- Wall of a pressure tank that feeds glue to a bench robot. It must hold 2 litres at 5 bar.
- Heights count from its lower edge, on which the tank stands.
- Bottom: a flat disc 4.76 thick, inside the shell, its underside at 4. It will be cut to fit.
- Top: a flat ring that carries the lid's seal, up to 123 mm in diameter. It will be cut to the shell's outside.
- Three pairs of lugs join the outside and hold M8 swing bolts, pivoting at 135 on a radius of 82. The bolts' eyes are 18 across, so the shell must stay inside 146 mm.
- Each bolt pulls up with 2 kN at 5 bar.
- Wetted by glues and cleaning solvents, and wiped out by hand.
- 300 tanks a year.

A plain tube does this job, and its round section carries pressure with the least metal. I take 304 stainless for the solvents and because bottom, ring and lugs are TIG-welded to it.

The diameter lies between two limits: the seal needs more than 123 mm and the bolts' eyes allow 146. A tube of 133.35 with a 3 mm wall fits. Its 127.35 bore has an area of 12,740 mm². Cut 175 long, with the disc's upper face at 8.76, it holds 2.1 litres below the ring.

Pressure alone would allow a thinner wall: 0.5 x 127.35 / 6 is 11 MPa. But each bolt pulls 15 mm outside the wall and bends it at the lugs, and a thicker wall is easier to weld. That local bending must be proved in a pressure test.

The tube is sawn square and polished. It has no holes.

The model, in CadQuery:

```python
"""Tank shell."""

import cadquery as cq

TANK_D = 133.35
TANK_WALL = 3
TANK_H = 175

result = (
    cq.Workplane("XY")
    .circle(TANK_D / 2)
    .circle(TANK_D / 2 - TANK_WALL)
    .extrude(TANK_H)
)
```
